Four sockets in the lid of an electrophoresis tank connect the supply leads to upright pins when the lid goes on. Design that socket.

Heights are from the pin's seat, along its axis:
- Pin: 3.9 mm diameter up to 20.5 mm, then a rounded nose to 22 mm. Its contact spring is 4.2 mm across when free.
- Socket mouth: faces down at 10.4 mm, at the end of a 4.8 mm passage in a soft plastic cap.
- Bore: takes a standard 4 mm plug, 19 mm deep. The pin's full diameter must leave it within 10 mm of lift.
- Lead: 2.6 mm over its insulation, leaves sideways at 27 mm.
- Cap: 9.1 mm across at the socket's mouth, its top at 34 mm or higher. Keep 1.5 mm of it around and above the socket, with no gap to live metal except the passage.

Loads are 500 V DC, 0.7 A and 12.5 N each way. Expect salt spray and electrode gas. Quantity: 32,000 a year.

The socket must grip the pin's spring, release it early and leave room for insulation. I turn it from C360 brass, which machines freely, and gold-plate it against salt and gas.

- **Bore:** reamed to 4.0 mm, 19 mm deep. The pin has 0.1 mm of play and the spring closes by 0.2 mm.
- **Mouth:** a 0.4 mm chamfer opens to 4.8 mm, so the pin meets no step after the passage. The full bore starts at 10.8 mm, and the pin is clear after 20.5 - 10.8 = 9.7 mm.
- **Outside:** 6 mm diameter leaves (9.1 - 6) / 2 = 1.55 mm of cap. At 21.4 mm long, it ends at least 2.2 mm below the cap's top.
- **Closed end:** the cap is moulded over the socket to leave no gap, and plastic can't enter the bore from behind.
- **Groove:** 1.5 mm wide and 0.4 mm deep, level with the lead, which is wound in and soldered. The 0.6 mm wall under it has 8.7 mm² of section, so 0.7 A is only 0.08 A/mm².

The model, in FreeCAD:

```python
"""Socket."""

import FreeCAD as App
import Part
from FreeCAD import Vector
from math import radians, tan

SOCKET_D, SOCKET_L, BORE_D, BORE_L, SOLDER_D, SOLDER_W = 6, 21.4, 4, 19, 5.2, 1.5
SOCKET_Z = 10.4
LEAD_Z = 27


def lean(angle, height):
    return height * tan(radians(angle))


def about(middle, half):
    return middle - half, middle + half


def turned(points):
    """A half outline (r, z), revolved about z."""
    corners = [Vector(r, 0, z) for r, z in points]
    face = Part.Face(Part.makePolygon(corners + corners[:1]))
    return face.revolve(Vector(0, 0, 0), Vector(0, 0, 1), 360)


def socket_outline():
    r, (low, high) = SOCKET_D / 2, about(LEAD_Z - SOCKET_Z, SOLDER_W / 2)
    return [(r - 0.1, 0), (r, 0.1), (r, low), (SOLDER_D / 2, low), (SOLDER_D / 2, high), (r, high), (r, SOCKET_L), (0, SOCKET_L)]


def make_socket():
    """4 mm socket, 19 deep; its lead is wound into the groove and soldered. Origin at its mouth."""
    bore = BORE_D / 2
    return turned([*socket_outline(), (0, BORE_L + 0.6 + lean(20, bore - 0.1)), (bore - 0.1, BORE_L + 0.6), (bore - 0.1, BORE_L), (bore, BORE_L), (bore, 0.4), (bore + 0.4, 0)])


result = make_socket()
Part.show(result)
```
